A thermostat bulb and a thermal fuse lie in two blind pockets in the edge of a 13 mm aluminium heater plate. They need something to stop them sliding out, easily removed when one is changed.

Datum: the M3 threaded hole in the plate's flat face. The edge with the pockets is 5 mm behind it at the pocket centres; from there it falls back 2° towards each face, as cast, and it has a 0.3 mm chamfer at the face. Both pocket centres are 6.5 mm below the face. The bulb's is 4.5 mm to one side of the hole, 4.1 mm across, with a 1 mm capillary leaving at its centre. The fuse's is 5.5 mm to the other side, 6.1 mm across; its two leads, up to 2.4 mm thick, leave on its centreline, one above the other. Both parts end flush with the edge.

A guard plate on the same face begins 10 mm behind the hole. The load is a few grams and knocks. The plate can reach about 340 °C in service. 50,000 a year.

With one screw and two things to hold, the simplest answer is an angle: a foot on the face and a leg down over the edge, between the pockets. It is pressed from 1 mm DC01 and zinc plated; the load is too small to ask for more.

The width does the work. At 7 mm, the leg covers 1 mm of the bulb's end and 1 mm of the fuse's, yet stays 0.5 mm from the capillary and 0.8 mm from the leads. So the leads need no slots, and the keeper comes off without disconnecting anything.

The leg reaches 9 mm below the face, past both pocket centres, where the overlap is greatest. It stands 0.3 mm off the edge, so that the foot and not the leg takes the screw's clamping. The foot is 11 mm long with a 3.2 mm hole. The leg's back is 6.3 mm behind the screw, well clear of the guard.

CAD program (build123d, mm):

```python
"""Keeper. An angle, drawn upside down: the foot's outer face is z = 0, round the screw, and +z points into the plate, whose face is z = 1; the leg stands at -y."""

from build123d import *

T, BEND_R = 1, 0.5  # thickness and inside radius
M3_CLEAR = 3.2
ROOT_X = 43
KEEPER_W, KEEPER_FOOT, KEEPER_LEG, KEEPER_GAP = 7, 11, 10, 0.3
KEEPER_X = 48
KEEPER_REACH = KEEPER_X - ROOT_X + KEEPER_GAP + T  # from the screw to the leg's outer face


def folded_ring(length, width, t=T, r=BEND_R):
    """Section of sheet folded round a rectangle of this outside size."""
    RectangleRounded(length, width, r + t)
    RectangleRounded(length - 2 * t, width - 2 * t, r, mode=Mode.SUBTRACT)


with BuildPart() as keeper:
    with BuildSketch(Plane.YZ):
        with Locations((KEEPER_FOOT - KEEPER_REACH, KEEPER_LEG)):
            folded_ring(2 * KEEPER_FOOT, 2 * KEEPER_LEG)
            Rectangle(KEEPER_FOOT, KEEPER_LEG, align=Align.MAX, mode=Mode.INTERSECT)
    extrude(amount=KEEPER_W / 2, both=True)
    Hole(M3_CLEAR / 2)

result = keeper.part
```
